Give the robot its look: two round red eyes on a flat steel face strip, 10 mm high. Their M4 screws are 30 mm apart, each 10.3 mm from the strip's folded end.

Each eye is held by its own screw from the front, with a nut behind the 0.7 mm strip. The screw is 8 mm long and the nut 2 mm high; the nut must be fully on the thread. The screw's head is 6 mm across, 2 mm high, with a 5.4 mm flat beneath, and should not stand proud of the eye. A child's cross driver must reach it. Clamping force is up to 250 N.

Eyes should stand out by no more than 10 mm and have no sharp rim, as fingers will find them. The toy needs 100,000 a year. Tools open straight.

I make the screw part of the eye: its head becomes the pupil at the bottom of a cup.

The cup is 10 mm across, so a 6 mm head and its driver go in easily. Its floor is 2.5 mm thick. Floor, strip and nut take 2.5 + 0.7 + 2 = 5.2 mm of the 8 mm screw, so the nut is fully engaged. The eye is 7.5 mm high, which leaves the head 3 mm below the rim.

Outside it is 14.5 mm across, with a step to 13.6 mm at 4.5 mm height. It stays 3 mm inside the strip's folded end. The outer rims at the front and back have a 1 mm radius for fingers. Left square, the mouth of the cup and the 14.5 mm edge of the step would miss the need for no sharp rim. So the mouth has a radius of 0.5 mm, and the step's edge one of 0.3 mm, as the step is only 0.45 mm wide.

The material is red ABS, injection moulded. The mould parts at the foot of the step's radius, 4.2 mm up, and everything tapers away from there, so no moving sides are needed. Under the screw head the pressure is 250 N / 8.5 mm² ≈ 29.4 N/mm², which ABS stands.

The model, in CadQuery:

```python
"""Eye, lying on its back: z = 0 is the face against the strip, Z is the screw's axis, and the cup opens toward +Z, the robot's front."""

import math
import cadquery as cq

HOLE = 4.2
DRAFT = 1
ROOT_R = 0.3
EYE_D, EYE_H, EYE_STEP_D, EYE_STEP_H, EYE_FLOOR, EYE_EDGE_R = 14.5, 7.5, 13.6, 4.5, 2.5, 1
EYE_CUP_D = 10
EYE_MOUTH_R, EYE_STEP_R = 0.5, 0.3  # for fingers; the mould parts at the foot of the step's radius


def taper(height, degrees=DRAFT):
    return height * math.tan(math.radians(degrees))


profile = (
    cq.Sketch()
    .polygon([
        (HOLE / 2, 0),
        (EYE_D / 2 - taper(EYE_STEP_H), 0),
        (EYE_D / 2, EYE_STEP_H),
        (EYE_STEP_D / 2, EYE_STEP_H),
        (EYE_STEP_D / 2 - taper(EYE_H - EYE_STEP_H), EYE_H),
        (EYE_CUP_D / 2 + taper(EYE_H - EYE_FLOOR), EYE_H),
        (EYE_CUP_D / 2, EYE_FLOOR),
        (HOLE / 2 + taper(EYE_FLOOR), EYE_FLOOR),
        (HOLE / 2, 0),
    ])
    .vertices()
    .filter(lambda v: v.Center().x > EYE_CUP_D / 2 + 1 and abs(v.Center().y - EYE_STEP_H) > 1)
    .fillet(EYE_EDGE_R)
    .reset()
    .vertices(cq.selectors.NearestToPointSelector((EYE_CUP_D / 2, EYE_FLOOR, 0)))
    .fillet(2 * ROOT_R)
    .reset()
    .vertices(cq.selectors.NearestToPointSelector((EYE_CUP_D / 2 + taper(EYE_H - EYE_FLOOR), EYE_H, 0)))
    .fillet(EYE_MOUTH_R)
    .reset()
    .vertices(cq.selectors.NearestToPointSelector((EYE_D / 2, EYE_STEP_H, 0)))
    .fillet(EYE_STEP_R)
    .reset()
)

result = cq.Workplane("XZ").placeSketch(profile).revolve(360, (0, 0, 0), (0, 1, 0))
```
